- Closes the notch in a drone's lower shell through which an arm socket is lowered, and keeps splashes out.
- Datum: arm axis, at the shell's outer face. Seen from outside, y is to the right and z up.
- Notch: y −38 to 24, from z = 0 up to the shell's seam at z = 33.5, with 7 mm lower corners.
- Shell wall: 1.5 mm thick, flat from y = −31 to 20, then curving back at 24 mm radius.
- The socket's neck, 37.5 mm in diameter, passes through on the axis. Its square body, 40 mm wide, starts 4 mm behind the outer face.
- Behind the seam a rain lip runs round the shell, 2 to 3.6 mm in from the outer face and 4 mm high. It is interrupted here, from 5.2 mm beyond each side of the notch.
- The upper shell closes down over the seam.
- No load but wind and handling.
- 80 a year.

There is 2.5 mm between the back of the shell wall and the socket body. That is enough to hold this piece without screws. A 2.1 mm tongue drops into the gap and reaches 5 mm past the notch on each side, so the filler cannot fall outward. The socket stops it moving inward, and the upper shell keeps it down.

The visible face follows the shell's curve, with a 0.4 mm gap at the notch edges. A 38 mm cut-out clears the neck by 0.25 mm all round.

On top, a 1.6 mm lip rises 4 mm above the seam and carries on the shell's rain lip.

The curved face, tongue and lip would need several set-ups to machine. Sintered PA12 makes them in one piece without tooling, and paint matches it to the shell.

The part in build123d (millimetres):

```python
"""Right arm filler. x runs outward along the arm axis from the drone's centre plane; the shell's outer face, the brief's datum, is at x = 147."""

from build123d import *

ARM_Z = 461
ARM_Y = 60
ARM_ANGLE = 42
CORNERS = [(1, -1), (1, 1), (-1, 1), (-1, -1)]  # front right, rear right, rear left, front left
BLOCK_END = 143
NECK_D = 37.5
WALL = 1.5
SHELL_CORNER = 24
SEAM_Z = 494.5
SEAM = (81.5, -189, 129, -136.5, 129, 136.5, 81.5, 189)
UPSTAND = (2, 3.6)
UPSTAND_H = 4
FILLER_SPAN, FILLER_CORNER, PRINT_PLAY, TONGUE = (-38, 24), 7, 0.2, 5
LOW = (Align.CENTER, Align.CENTER, Align.MIN)
UP = (0, 0, 1)
RIGHT = (1, 0, 0)


def rods(starts, way, d, length, mode=Mode.ADD):
    with Locations(*[Plane(origin=start, z_dir=way) for start in starts]):
        Cylinder(d / 2, length, align=LOW, mode=mode)


def bores(starts, way, d, depth):
    rods(starts, way, d, depth, Mode.SUBTRACT)


def window(xs, ys, corner, plane=Plane.XY):
    """A rounded rectangle between two x and two y of a plane."""
    with BuildSketch(plane) as sketch:
        with Locations((sum(xs) / 2, sum(ys) / 2)):
            RectangleRounded(abs(xs[1] - xs[0]), abs(ys[1] - ys[0]), corner)
    return sketch.sketch


ARMS = [Pos(0, sy * ARM_Y, ARM_Z) * Rot(0, 0, 90 * sy - sx * sy * (90 - ARM_ANGLE)) for sx, sy in CORNERS]


def plan(row, inset=0.0):
    """The shell's eight-sided outline at a row's height, moved in by inset."""
    right = [Vector(x, y) for x, y in zip(row[1::2], row[2::2])]
    corners = right + [Vector(-p.X, p.Y) for p in reversed(right)]
    moved = []
    for k, corner in enumerate(corners):
        a, b = [Vector(-d.Y, d.X).normalized() for d in (corner - corners[k - 1], corners[(k + 1) % 8] - corner)]
        moved.append(corner + (a + b) * (inset / (1 + a.dot(b))))
    with BuildSketch(Plane.XY.offset(row[0])) as outline:
        Polygon(*moved, align=None)
        fillet(outline.vertices(), SHELL_CORNER - inset)
    return outline.sketch.face()


def ring(row, outer, inner, height):
    with BuildPart() as band:
        extrude(plan(row, outer), height, dir=UP)
        extrude(plan(row, inner), height, dir=UP, mode=Mode.SUBTRACT)
    return band.part


def filler_prism(arm, hand, grow=0.0, low=0.0):
    """The notch over an arm socket, open toward the seam."""
    span = sorted((hand * (FILLER_SPAN[0] - grow), hand * (FILLER_SPAN[1] + grow)))
    return arm * extrude(window(span, (low, 60), FILLER_CORNER, Plane.YZ.offset(BLOCK_END - 14)), 30, mode=Mode.PRIVATE)


hand = 1

arm, row, height = ARMS[0 if hand > 0 else 1], (ARM_Z + PRINT_PLAY, *SEAM), SEAM_Z - ARM_Z - PRINT_PLAY
face = ring(row, 0, WALL + 1, height) & filler_prism(arm, hand, -0.4, 0.4)
tongue = ring(row, WALL + PRINT_PLAY, 3.8, height) & filler_prism(arm, hand, TONGUE)
lip = ring((SEAM_Z, *SEAM), *UPSTAND, UPSTAND_H) & filler_prism(arm, hand, TONGUE)
with BuildPart() as filler:
    add([solid.moved(arm.inverse()) for solid in (*face.solids(), *tongue.solids(), *lip.solids())])
    bores([(BLOCK_END - 3, 0, 0)], RIGHT, NECK_D + 0.5, 12)

result = filler.part
```
